A robot base that turns more than half a turn each way needs a stop that moves along, and this slider is it. It rides on a fixed round bar of 40 mm diameter, the datum, and travels 95 mm each way. A 50 mm upright striker under the turning column pushes it sideways; the striker's lower end is 42 mm above the bar's axis, and the column's underside 71 mm above. At the end of travel the slider meets a 68 mm buffer ring on the bar and passes on 64 kN. Below the bar runs a cast web, about 15 mm thick, with its top 40 mm under the axis. The slider must not tip round the bar. Contact at the end has to come about 6° past the half turn, on a 480 mm radius. One per robot, 400 a year, in a dusty shop.

The striker hits above the bar, so the slider needs a nose that is strong in bending. It is 40 mm wide, 70 mm deep and reaches 68 mm above the axis, 3 mm under the column. The push acts about 25 mm above its root: 64,000 × 25 / 18,700 mm³ = 86 MPa, which C45 takes. The root corners are rounded 11 mm.

The nose's width also sets the angle. At 95 mm of travel the striker's centre stands 95 − 20 − 25 = 50 mm past the middle, which is 6° at 480 mm.

The body is 90 mm long for guidance, with a 40.3 mm bore. A groove 19 mm wide and 15 mm deep underneath straddles the web with about 2 mm at each side, and keeps the nose upright. The outline is prismatic, so it is milled from bar, then tumbled and blackened.

The model, in CadQuery:

```python
"""Trailing stop."""

import cadquery as cq

LEAD_IN = 0.5
STOP_LEVEL = 236
STOP_BAR = 40
SLIDER, SLIDER_TOP, SLIDER_NOSE = (90, 70, 82), 30, (40, 68)
STOP_WEB = 12
STOP_WEB_TOP = 196

SLIDER_GROOVE = STOP_WEB_TOP + 3 - STOP_LEVEL
SLIDER_BOTTOM = SLIDER_TOP - SLIDER[2]

# block and nose, with the inside corners between them rounded
slider = (
    cq.Workplane("XY", origin=(0, 0, SLIDER_BOTTOM))
    .box(*SLIDER, centered=(True, True, False))
    .union(
        cq.Workplane("XY").box(
            SLIDER_NOSE[0], SLIDER[1], SLIDER_NOSE[1], centered=(True, True, False)
        )
    )
)
slider = (
    slider.edges("|Y")
    .edges(
        cq.selectors.BoxSelector(
            (-SLIDER_NOSE[0] / 2 - 1, -1, SLIDER_TOP - 1),
            (SLIDER_NOSE[0] / 2 + 1, 1, SLIDER_TOP + 1),
        )
    )
    .fillet(11)
)

# bore, with a lead-in at one end
slider = (
    slider.faces(">X")
    .workplane(origin=(0, 0, 0))
    .hole(STOP_BAR + 0.3)
    .faces(">X")
    .edges("%CIRCLE")
    .chamfer(LEAD_IN)
)

# groove
groove = (
    cq.Workplane("XY", origin=(0, 0, SLIDER_BOTTOM))
    .rect(SLIDER[0] + 2, STOP_WEB + 7)
    .extrude(SLIDER_GROOVE - SLIDER_BOTTOM)
)
slider = slider.cut(groove)

result = slider
```
